A small handwheel on the front of a jig grinder's head turns the spindle through a 144:1 worm, 2.5° a turn, when arcs are ground. The operator cranks it slowly, by feel.

Datum: the shoulder on the worm's shaft; lengths run forward.
- Shaft: 10 mm in diameter for 12.9 mm, then an M8 thread for a domed nut. A flat, 4 mm from the axis, runs along it.
- Crank handle: M6 stud 8 mm long, with a 14 mm collar.
- The head behind is an upright barrel, 208 mm in diameter. Its axis lies 96.1 mm behind the shoulder and, at the nearest, 83 mm to the side of the shaft. The wheel must clear it and leave room for fingertips.
- Keep within 75 mm of the shaft's axis.

The load is the hand's alone, since the worm cannot be driven back. Dust, oily fingers. 120 a year.

The hand sets the load and the shape, so a light casting does: aluminium A356, sand-cast and polished.

The rim is 100 mm in diameter and 14 mm thick. At 50 mm from the shaft, the barrel's surface comes √(104² - 33²) - 96.1 = 2.5 mm in front of the shoulder. A rim level with the hub's middle would start at about 1 mm; being round, it would just clear the barrel, by 0.4 mm, with no room for fingertips. I set the rim forward, so that its back is at 12.9 mm and at least 10 mm remain for them. 

The hub is 15.9 mm long, 3 mm more than the shaft's seat, so the domed nut pulls it onto the shoulder. An M5 set screw on the shaft's flat keeps it from turning.

The handle stands on a 12 mm boss on the rim, 43 mm from the axis and in line with one of three spokes. Its M6 hole is 11.5 mm deep and takes the whole 8 mm stud.

The part in CadQuery (millimetres):

```python
"""Index handwheel. z runs forward along the shaft, from level with the barrel's axis; the shaft's shoulder is at z = 96.1."""

import cadquery as cq

INDEX_WHEEL_D, INDEX_WHEEL_Z, INDEX_HUB_Z, INDEX_BORE, INDEX_HANDLE_Z, INDEX_SCREW_Z = 100, 116, (96.1, 112), 10, 124, 102
INDEX_RIM, INDEX_SPOKES, INDEX_SPOKE = 14, range(30, 360, 120), [(8, 104, 21, 10), (26, 109, 18, 8), (41, 115.5, 33, 7)]
INDEX_HANDLE_R = 43


def turned(points, at=(0, 0)):
    """A profile (r, z) revolved about the z of that place."""
    return cq.Workplane("XZ", origin=(*at, 0)).polyline(points).close().revolve(360, (0, 0, 0), (0, 1, 0))


def spoke(rows):
    """A spoke of oval section through rows (r, z, width, thickness)."""
    sections = [
        cq.Wire.makeEllipse(w / 2, t / 2, cq.Vector(r, 0, z), cq.Vector(1, 0, 0), cq.Vector(0, 1, 0))
        for r, z, w, t in rows
    ]
    return cq.Workplane(obj=cq.Solid.makeLoft(sections))


def rim(d, thick, z):
    profile = cq.Sketch().rect(thick, thick).vertices().fillet(thick / 2 - 0.25)
    return (
        cq.Workplane("XZ")
        .placeSketch(profile.moved(cq.Location((d / 2 - thick / 2, z, 0))))
        .revolve(360, (0, 0, 0), (0, 1, 0))
        .rotate((0, 0, 0), (0, 0, 1), 55)
    )


def index_handwheel_casting():
    back, front = INDEX_HUB_Z
    casting = turned([(0, back), (13.5, back), (14, front), (0, front)])
    casting = casting.union(rim(INDEX_WHEEL_D, INDEX_RIM, INDEX_WHEEL_Z))
    for angle in INDEX_SPOKES:
        casting = casting.union(spoke(INDEX_SPOKE).rotate((0, 0, 0), (0, 0, 1), angle))
    handle_boss = turned(
        [(0, INDEX_WHEEL_Z + 1), (6.3, INDEX_WHEEL_Z + 1), (6, INDEX_HANDLE_Z), (0, INDEX_HANDLE_Z)],
        (0, -INDEX_HANDLE_R),
    )
    return casting.union(handle_boss)


bore = (
    cq.Workplane("XY", origin=(0, 0, INDEX_HUB_Z[0]))
    .circle(INDEX_BORE / 2)
    .extrude(INDEX_HUB_Z[1] - INDEX_HUB_Z[0])
)
screw_hole = cq.Workplane("XZ", origin=(0, 0, INDEX_SCREW_Z)).circle(5 / 2).extrude(-15)
handle_hole = cq.Workplane("XY", origin=(0, -INDEX_HANDLE_R, INDEX_HANDLE_Z)).circle(6 / 2).extrude(-11.5)

result = index_handwheel_casting().cut(bore).cut(screw_hole).cut(handle_hole)
```
